The boat's satellite receiver, which also holds its compass, has to stand clear above the carrying handles. Please design its support, 20 a year.

From the roof's top face: the handles reach 21 mm up. The roof is 5 mm thick, with two 4.5 mm holes 14 mm apart, fore and aft, and a gasket on top that ends 1.6 mm thick.

The receiver is a disc of 72 mm with a 12 mm stud under it. The stud is 22 mm long and has a flat 5 mm from its axis, which must face aft so that the compass reads true. A 3 mm lead leaves the stud's end and goes to a socket in the roof, 34 mm to starboard, whose collar is 13 mm across. The lead's plug has screw terminals, and goes on after the lead is threaded.

A hand may shove the receiver with 100 N. Sun and spray.

The part is a short round post, so I turn it from 6061-T6 and paint it black. Aluminium also leaves the compass alone, which steel would not.

At 54 mm high it lifts the receiver more than 30 mm above the handles. The stalk is 26 mm across, which clears the socket's collar, and flares to a 44 mm head as a seat for the disc.

The stud drops into a 12 mm bore, 35 deep. That leaves 13 mm below the stud for the lead to bend and leave through a 6 mm hole to starboard. An M4 set screw from aft presses on the flat, so one screw both holds the receiver and aligns it.

Two M4 threads, 11 mm deep, take screws from under the roof. A 100 N shove at the top puts about 270 N on the worse one. The solid floor between threads and bore is 8 mm.

CAD program (FreeCAD, mm):

```python
"""Mast. Origin in the middle of its foot, which stands on the gasket, 1.6 above the roof's top face; x to port, y aft, z up. Flared stalk. A set screw on the flat of the receiver's stud holds it and aligns its compass; its lead leaves to starboard."""

import math
import FreeCAD as App
import Part
from FreeCAD import Vector

SIDES = (1, -1)
CHAMFER = 0.5
MAST_D = 26
MAST_H = 54
MAST_HEAD = 44
MAST_RIM = 2
MAST_FLARE = 14
MAST_BORE, MAST_EXIT, MAST_EXIT_D, MAST_SCREW_Z, FOOT_SCREW, FOOT_THREAD = 35, 22, 6, 36, 7, 11
MAST_RISE = math.sqrt(MAST_FLARE**2 - (MAST_FLARE - (MAST_HEAD - MAST_D) / 2) ** 2)
GNSS_STUD = 12
UP = Vector(0, 0, 1)


stalk, head, neck = MAST_D / 2, MAST_HEAD / 2, MAST_H - MAST_RIM
flare_start = Vector(stalk, 0, neck - MAST_RISE)
flare_end = Vector(head, 0, neck)
half_turn = math.asin(MAST_RISE / MAST_FLARE) / 2
flare_middle = flare_start + Vector(
    MAST_FLARE * (1 - math.cos(half_turn)), 0, MAST_FLARE * math.sin(half_turn)
)
outline = Part.makePolygon([
    flare_end,
    Vector(head, 0, MAST_H),
    Vector(0, 0, MAST_H),
    Vector(0, 0, 0),
    Vector(stalk, 0, 0),
    flare_start,
])
flare = Part.Arc(flare_start, flare_middle, flare_end).toShape()
profile = Part.Face(Part.Wire(outline.Edges + [flare]))
mast = profile.revolve(Vector(0, 0, 0), UP, 360)

bore = Part.makeCylinder(GNSS_STUD / 2, MAST_BORE, Vector(0, 0, MAST_H - MAST_BORE))
countersink = Part.makeCone(
    GNSS_STUD / 2, GNSS_STUD / 2 + CHAMFER, CHAMFER, Vector(0, 0, MAST_H - CHAMFER)
)
set_screw = Part.makeCylinder(4 / 2, head, Vector(0, 0, MAST_SCREW_Z), Vector(0, 1, 0))
lead_exit = Part.makeCylinder(MAST_EXIT_D / 2, head, Vector(0, 0, MAST_EXIT), Vector(-1, 0, 0))
foot_screws = [Part.makeCylinder(4 / 2, FOOT_THREAD, Vector(0, j * FOOT_SCREW, 0)) for j in SIDES]

for hole in [bore, countersink, set_screw, lead_exit] + foot_screws:
    mast = mast.cut(hole)

result = mast.removeSplitter()
Part.show(result)
```
